A control head with a 1.46 kg pump motor stands over a bath at up to 200 °C. This part carries the head, keeps heat from it and brings the motor cool air.

In mm from the shaft's axis (x right, y forward, seen from the rear) and the hot plate's top:

- Chassis underside at 23.
- M4 studs with 5.5 weld flanges: (±66, −99.5), (±66, 50.5).
- Room: x ±79, y −117 to 60.5.
- Port tubes, 12.7 across, rise through the plate at x ±9, y −35, slant out to x ±41 at y −75 and leave rearward from there, height 13.7.
- Motor air slots in the chassis: 80 × 32, centred on the shaft. Cable grommets and heater terminals lie within x −58 to 59, y −54 to 45.
- Gas tube, 3.2 across, lies against the chassis at x −57, from the rear to y −73, where it turns down through the plate.
- Cable sleeve, 10 across: (53, −100).
- A key must reach the shaft's rear-facing set screws, at 7.5 and 13.5, from behind; a 12 mm finger must not.
- 1,500 a year.

Metal would carry the plate's heat straight into the electronics. I mould a hollow frame in PPS-GF40, which stays stiff near 200 °C and conducts poorly. It measures 152 × 170 × 23 mm, with 2.5 mm walls and 1° draft.

A trough enters from the rear between the port tubes, 52 mm wide and narrowing to 34. The chassis forms its roof. Its own 2.5 mm floor keeps the incoming air off the hot plate. Three slots at its end, at most 7.5 mm wide, let air through but no finger. The middle one lines up with the shaft, so a key reaches the set screws.

A 120 × 106 mm window in the top passes the air up to the motor and clears the grommets and heater terminals.

The stud bores taper from 6.5 to 6 mm and clear the weld flanges. The gas tube's bed cuts through the top and 3.2 mm deep into the rear wall, so the tube lies flush under the chassis.

The part in build123d (millimetres):

```python
"""Riser. z counts from the hot plate's top; the shaft's axis stands at x 0, y -49."""

from build123d import *

CLEAR_STUD = 6.5
HARNESS = (53, -149)
SLEEVE_HOLE = 10.3
RISER_W = 152
RISER_L = 170
RISER_H = 23
RISER_Y = -73.5
RISER_REAR = RISER_Y - RISER_L / 2
RISER_WINDOW = (120, 106, -55)  # width, length, y
RISER_STUDS = [(x, y) for x in (-66, 66) for y in (-148.5, 1.5)]
TUNNEL_MOUTH, TUNNEL_END, TUNNEL_L = 52, 34, 42  # the motor's air intake
WALL, DRAFT = 2.5, 1  # mouldings
PORT_X = 41
PIPE_D = 12.7
PURGE_D = 3.2
PURGE = (-57, -122)
UP, DOWN = (Align.CENTER, Align.CENTER, Align.MIN), (Align.CENTER, Align.CENTER, Align.MAX)
CUT = Mode.SUBTRACT


def holes(plane, spots, d, depth):
    """Holes in the piece being built, from the plane inward."""
    with Locations(plane), Locations(*spots):
        Cylinder(d / 2, depth, align=DOWN, mode=CUT)


def tunnel(grow):
    """Plan of the air tunnel, grown by a wall."""
    with BuildSketch() as plan:
        Polygon(*[(s * (w / 2 + grow), y) for s, w, y in ((-1, TUNNEL_MOUTH, RISER_REAR - 1), (1, TUNNEL_MOUTH, RISER_REAR - 1),
                  (1, TUNNEL_END, RISER_REAR + TUNNEL_L + grow), (-1, TUNNEL_END, RISER_REAR + TUNNEL_L + grow))], align=None)
    return plan.sketch


def riser_room():
    """The hollow under the riser's top."""
    height = RISER_H - WALL
    with BuildPart() as room:
        with BuildSketch():
            with Locations((0, RISER_Y)):
                RectangleRounded(RISER_W - 2 * WALL, RISER_L - 2 * WALL, 1.5)
            add(tunnel(WALL - 0.4), mode=CUT)
        extrude(amount=height, taper=DRAFT)
        with BuildSketch(Plane.XZ.offset(1 - RISER_REAR)):  # notches over the port tubes
            with GridLocations(2 * PORT_X, 0, 2, 1):
                Trapezoid(PIPE_D + 1.5, height, 90 - DRAFT, align=(Align.CENTER, Align.MIN))
            fillet(vertices().group_by(Axis.Y)[-1], 4)
        extrude(amount=-WALL - 2)
        with Locations(*RISER_STUDS):
            Cone(5, 5.3, height, align=UP, mode=CUT)
            Cone(CLEAR_STUD / 2, CLEAR_STUD / 2 - 0.25, RISER_H, align=UP)
    return room.part


top = Plane.XY.offset(RISER_H)
with BuildPart() as riser:
    with BuildSketch(), Locations((0, RISER_Y)):
        RectangleRounded(RISER_W, RISER_L, 3)
    extrude(amount=RISER_H, taper=DRAFT)
    add(riser_room(), mode=CUT)
    with BuildSketch(top):
        add(tunnel(0))
        with Locations((0, RISER_REAR + TUNNEL_L)), GridLocations(10.5, 0, 3, 1):  # slots that pass air but no finger
            Rectangle(7.5, 8)
    extrude(amount=WALL - RISER_H, taper=DRAFT, mode=CUT)
    with BuildSketch(top), Locations((0, RISER_WINDOW[2])):
        RectangleRounded(*RISER_WINDOW[:2], 6)
    extrude(amount=-WALL, mode=CUT)
    with BuildSketch(top), Locations((PURGE[0], RISER_REAR)):  # the purge tube's bed
        Rectangle(PURGE_D + 0.3, 2 * (PURGE[1] - RISER_REAR + PURGE_D))
    extrude(amount=-PURGE_D, taper=DRAFT, mode=CUT)
    holes(top, [HARNESS], SLEEVE_HOLE, WALL)

result = riser.part
```
